This shell closes the front of a plug-in power supply's steel case and holds its latch. Origin: centre of its rear face; x right (front view), y forward, z up, in mm.

- Slides in a bay 80.8 x 39.8; the case behind is 80 x 39.
- Four 2.9 tapping screws enter from behind at x ±34, z ±8; tips at y 19.5.
- A latch frame, 76.4 x 35.4, enters from the front and stops at y 31. Its barbs catch at y 18.5, z ±8, are 5.4 high and reach x ±39.2.
- A 2 thick pawl slides 3.7 along x at z -17.3 to -15.3. Its nose, y 2.2 to 10.2, passes the right side. Its heel, x 19.5 to 21.5, is 10.8 high.
- A spring, 6.5 across, pushes the heel from x 6.5, y 6.2, z -10.1 with 12 N.
- Air to a 36 fan at x -12; a wire plug through a 10.4 hole behind, x 24, z 6.
- 150 N pull, anywhere within x ±43.7.
- Flame class V-0; 20,000 a year.

The shell needs guides, catches and a spring pocket in one piece beside mains, so I mould it in V-0 polycarbonate. Draft inside and out takes the walls from 2 mm at the rear to 1.3 mm at the mouth. A slide on each side forms the barb slots, 6 x 2.8 mm, and the right one also forms the pawl's window, 8.7 x 2.6 mm.

The screws bite in 11.5 mm deep holes with 2.5 mm pilots, then run on 8 mm past the bosses. There they stand behind the barbs and keep them from bending inward, out of their slots. With the pull at one end, a barb carries 80 N on 5.7 mm², or 14 MPa.

Corner ribs stop the frame. The spring's pocket has a roof that runs on over the heel, so that the pawl does not cock. The fan gets an opening of 33 x 32 mm. A 10 mm bush lines the hole behind and keeps its edge off the wires.

CAD program (CadQuery, mm):

```python
"""Housing. Here y runs rearward: the mouth is at y 13 and the rear face at y 56, so a point lies 56 - y forward of the rear face. x and z are as in the brief."""

from math import radians, tan
import cadquery as cq

CASE_W = 80
CASE_H = 39
CASE_Y = 56  # where the housing meets the steel case
SIDES = (1, -1)
DRAFT = 0.5
PIVOT_X = 23
FINGER_R = 1.5
HOUSING_Y = 13
WALL = 2
RIB = 1.4
ROOM = 0.3
BACK_Y = CASE_Y - WALL
INNER_X, INNER_Z = CASE_W / 2 - WALL, CASE_H / 2 - WALL
SLOT_Y, SLOT_L, SLOT_H, SLOT_Z = 37.2, 2.8, 6, 8
BOSS_X, BOSS_Z, BOSS_D, BOSS_L, PILOT_D = 34, 8, 5.8, 11.5, 2.5  # the screws run on behind the barbs and lock them
LEAD_X = 24
LEAD_Z = 6
LEAD_HOLE = 7.8
BUSH_D = 10
BUSH_L = 3
FRAME_Y = 14
FRAME_L = 11
FRAME_STOP_Z = 13.7
PAWL_T = 2
NOSE_W = 8
PAWL_H = 10.8
PAWL_ROOM = 4.9
PAWL_X, PAWL_Y, PAWL_Z = PIVOT_X - FINGER_R - 0.05 - PAWL_T, BACK_Y - 0.2, -INNER_Z + 0.2  # its heel
SPRING_D = 6.5
SPRING_L = 13
SPRING_X = PAWL_X - SPRING_L
SPRING_Z = PAWL_Z + 7.2
FAN = 36
FAN_X = -12
BOSSES = [(i * BOSS_X, j * BOSS_Z) for i in SIDES for j in SIDES]


def block(xs, ys, zs):
    """A box between two values on each axis."""
    middle = tuple(sum(v) / 2 for v in (xs, ys, zs))
    return cq.Workplane("XY", origin=middle).box(*(abs(b - a) for a, b in (xs, ys, zs)))


def drafted(xs, ys, zs, radius=0, draft=DRAFT):
    """A box that has its full size at ys[0] and tapers toward ys[1]."""
    normal = (0, 1 if ys[1] > ys[0] else -1, 0)
    root = cq.Sketch().rect(abs(xs[1] - xs[0]), abs(zs[1] - zs[0]))
    if radius:
        root = root.vertices().fillet(radius).reset()
    plane = cq.Plane((sum(xs) / 2, ys[0], sum(zs) / 2), (1, 0, 0), normal)
    return cq.Workplane(plane).placeSketch(root).extrude(abs(ys[1] - ys[0]), taper=draft)


def span(middle, size):
    return middle - size / 2, middle + size / 2


def housing_windows():
    """The side slots and the pawl's window, each as x, y and z spans."""
    slots = [((s * (INNER_X - 0.2), s * (CASE_W / 2 + 3)), (SLOT_Y, SLOT_Y + SLOT_L), span(j * SLOT_Z, SLOT_H)) for s in SIDES for j in SIDES]
    return slots + [((INNER_X - 1, slots[0][0][1]), (PAWL_Y - NOSE_W - 0.5, BACK_Y), (PAWL_Z - ROOM, PAWL_Z + PAWL_T + ROOM))]


housing = drafted(span(0, CASE_W), (CASE_Y, HOUSING_Y), span(0, CASE_H), 1.2)
housing = housing.faces("<Y").edges().fillet(0.5)
mouth = (BACK_Y - HOUSING_Y) * tan(radians(DRAFT))
housing = housing.cut(drafted(span(0, 2 * (INNER_X + mouth)), (HOUSING_Y, BACK_Y), span(0, 2 * (INNER_Z + mouth)), 0.8))
for s in SIDES:  # ribs that stop the latch frame
    for j in SIDES:
        housing = housing.union(drafted((s * (INNER_X - 2.2), s * (INNER_X + 1)), (BACK_Y, FRAME_Y + FRAME_L), span(j * FRAME_STOP_Z, RIB + 0.4)))
for x, z in BOSSES:
    housing = housing.union(drafted((x, x + (INNER_X - BOSS_X + 1) * x / BOSS_X), (BACK_Y, CASE_Y - BOSS_L), span(z, RIB)))
housing = housing.union(
    cq.Workplane("XZ", origin=(0, BACK_Y, 0)).pushPoints(BOSSES).circle(BOSS_D / 2).extrude(BOSS_L - WALL, taper=DRAFT)
)

# Spring pocket: its floor stops the pawl, and its roof runs on over the heel and, with a shelf, guides it
pocket, roof = (BACK_Y, PAWL_Y - NOSE_W), PAWL_Z + PAWL_H + 0.2
housing = (
    housing.union(drafted((SPRING_X - RIB, SPRING_X), pocket, (-INNER_Z - 1, roof + RIB)))
    .union(drafted((SPRING_X - RIB, PAWL_X - PAWL_ROOM), pocket, span(SPRING_Z - SPRING_D / 2 - ROOM - RIB / 2, RIB)))
    .union(drafted((SPRING_X - RIB, PAWL_X + PAWL_T + 1), pocket, (roof, roof + RIB)))
    .union(drafted((INNER_X - 8, INNER_X + 1), pocket, span(PAWL_Z + PAWL_T + ROOM + RIB / 2, RIB)))
)
housing = housing.cut(drafted(span(FAN_X, FAN - 3), (CASE_Y, BACK_Y), span(0, FAN - 4), 3, draft=0))

bush = cq.Workplane("ZX", origin=(LEAD_X, CASE_Y, LEAD_Z)).circle(BUSH_D / 2).extrude(BUSH_L, taper=2 * DRAFT)
lead_hole = (
    cq.Workplane("XZ", origin=(LEAD_X, CASE_Y + BUSH_L, LEAD_Z))
    .circle(LEAD_HOLE / 2)
    .extrude(BUSH_L + WALL, taper=2 * DRAFT)
)
housing = housing.union(bush).cut(lead_hole)

pilots = (
    cq.Workplane("ZX", origin=(0, CASE_Y - BOSS_L, 0))
    .pushPoints([(z, x) for x, z in BOSSES])
    .circle(PILOT_D / 2)
    .extrude(BOSS_L, taper=DRAFT)
)
housing = housing.cut(pilots)
for window in housing_windows():
    housing = housing.cut(block(*window))

result = housing
```
